An electromagnet presses a welding carriage onto steel plate. Each of its two poles needs a foot that spreads the flux over the plate, 4 mm below at the closest setting.

Take the pole's inner face as y = 0 and the middle of its length as x = 0. The pole is 84 mm long and 10 thick, from y 0 to 10, with M4 threads in its lower end at x ±28, y 5. A strap 22 wide and 3 thick lies on top of the foot from y 12 outward and carries the magnet's load; its two M4 screws come from above at x 0, y 19 and 31. The opposite pole's inner face is at y -34.

The coil gives 1,450 ampere-turns hot. Each foot is pulled down with up to 90 N. Nothing may project below it, because the plate carries grit and spatter. Make 400 a year.

With the air gap ruling the circuit, pull grows with the area facing the plate. The pole's end offers only 84 x 10 = 840 mm². A shoe of 104 x 40 mm offers 4,160 mm².

Mild steel carries the flux, and bright flat bar of 40 x 5 mm needs only sawing, drilling and tapping. Its drawn face closes the joint to the pole without milling.

Thickness follows from the flux. The gap holds about 0.23 T, and the 28 mm that overhang the pole outward gather it into 5 mm of steel: 0.23 x 28 / 5 = 1.3 T, which mild steel still carries well. Inward the shoe overhangs only 2 mm, which keeps 30 mm between the two shoes and limits leakage.

The pole screws are countersunk from below, so nothing drags on the plate. The strap's two holes are threaded right through. Blackening protects the steel without adding a thick layer to the joint.

The model, in FreeCAD:

```python
"""Pole shoe."""

import FreeCAD as App
import Part
from FreeCAD import Vector

CLEARANCE = {3: 3.4, 4: 4.5, 5: 5.5, 6: 6.6}
SUNK_HEAD = {3: 6.72, 4: 8.96, 5: 11.2, 6: 13.44}  # ISO 10642
POLE_T = 10
SHOE_L, SHOE_W, SHOE_T, SHOE_TOE = 104, 40, 5, 2  # flat bar 40 x 5
CORE_L = 34
SHOE_SCREWS, HANGER_SCREWS = [(x, (CORE_L + POLE_T) / 2) for x in (-28, 28)], [(0, y) for y in (36, 48)]
UP = Vector(0, 0, 1)
DOWN = Vector(0, 0, -1)


def drilled(shape, d, depth, point, normal):
    return shape.cut(Part.makeCylinder(d / 2, depth, point, -normal))


def countersunk(shape, size, depth, point, normal):
    shape = drilled(shape, CLEARANCE[size], depth, point, normal)
    sink = Part.makeCone(SUNK_HEAD[size] / 2, CLEARANCE[size] / 2, (SUNK_HEAD[size] - CLEARANCE[size]) / 2, point, -normal)
    return shape.cut(sink)


POLE_SHOE_SCREWS, POLE_HANGER_SCREWS = ([(x, y - CORE_L / 2) for x, y in places] for places in (SHOE_SCREWS, HANGER_SCREWS))

shoe = Part.makeBox(SHOE_L, SHOE_W, SHOE_T, Vector(-SHOE_L / 2, -SHOE_TOE, 0))
for x, y in POLE_SHOE_SCREWS:
    shoe = countersunk(shoe, 4, SHOE_T, Vector(x, y, 0), DOWN)
for x, y in POLE_HANGER_SCREWS:
    shoe = drilled(shoe, 4, SHOE_T, Vector(x, y, SHOE_T), UP)

result = shoe
Part.show(result)
```
